A camera looks up through the middle of a vehicle's lifting plate to read labels, and needs a clean pane above it, clear over the middle 132 mm. The pane lies in an aluminium ring: a rebate 170.8 mm in diameter and 3.5 mm deep, on a ledge open to 144 mm. A turning steel screw ends 4 mm below that ledge when the plate is lowered, and 2 mm below it if the lift overruns to its bottom stop. For greasing, a hand knob with an M6 thread goes through the pane into the ring, 78.5 mm from the centre, and pulls both out. Tools may fall on it, it gets wiped often, and temperature varies by 30 K. 200 are needed a year.

Falling tools rule out glass and make acrylic a risk, so the pane is polycarbonate, hard-coated against wiping. It is routed from 3 mm sheet, which needs no tool and leaves the top 0.5 mm below the ring's rim, out of the way of anything that slides across.

The diameter is 170 mm. Over 30 K polycarbonate grows about 0.23 mm more than the aluminium round it, and the rebate leaves 0.8 mm. An elastic seam of neutral-cure silicone fills that gap and holds the pane; acetic-cure silicone can craze polycarbonate.

A 6.6 mm hole, 78.5 mm from the centre, passes the knob's thread. It lies over the ledge, outside the camera's view. The upper edge and the mouth of the hole are broken by 0.5 mm. The underside stays flat, so all 4 mm to the screw remain, and 2 mm at the bottom stop.

CAD program (build123d, mm):

```python
"""Cap window. Clear, hard-coated polycarbonate sheet: the rack camera looks up through it."""

import math
from build123d import *

CLEAR = {3: 3.4, 4: 4.5, 5: 5.5, 6: 6.6, 8: 9, 10: 11, 20: 22}  # ISO 273 medium
LEAD_IN, EDGE_BREAK = 0.5, 0.5
LOW = (Align.CENTER, Align.CENTER, Align.MIN)
HIGH = (Align.CENTER, Align.CENTER, Align.MAX)


def ring(count, circle, start=0.0):
    """Points on a bolt circle."""
    turns = [math.radians(start + 360 * k / count) for k in range(count)]
    return [(circle / 2 * math.cos(a), circle / 2 * math.sin(a)) for a in turns]


WINDOW_D = 170
WINDOW_T = 3
PULLER_AT = ring(1, 157, 225)[0]


def face_at(z, up=1):
    """Places on a level face that looks up or down."""
    return lambda x, y: Location((x, y, z), (0 if up > 0 else 180, 0, 0))


def holes(points, d, z=0.0, depth=None, up=1):
    """Holes from the face at z, right through unless they have a depth."""
    with Locations(*[face_at(z, up)(*p) for p in points]):
        if depth:
            Cylinder(d / 2, depth, align=HIGH, mode=Mode.SUBTRACT)
        else:
            Hole(d / 2)


def seat(points, d, z, depth, up=1):
    """Bores with a lead-in, from the face at z."""
    holes(points, d, z, depth, up)
    with Locations(*[face_at(z, up)(*p) for p in points]):
        Cone(d / 2, d / 2 + LEAD_IN, LEAD_IN, align=HIGH, mode=Mode.SUBTRACT)


with BuildPart() as window:
    Cylinder(WINDOW_D / 2, WINDOW_T, align=LOW)
    chamfer(window.edges().group_by(Axis.Z)[-1], EDGE_BREAK)
    seat([PULLER_AT], CLEAR[6], WINDOW_T, WINDOW_T)

result = window.part
```
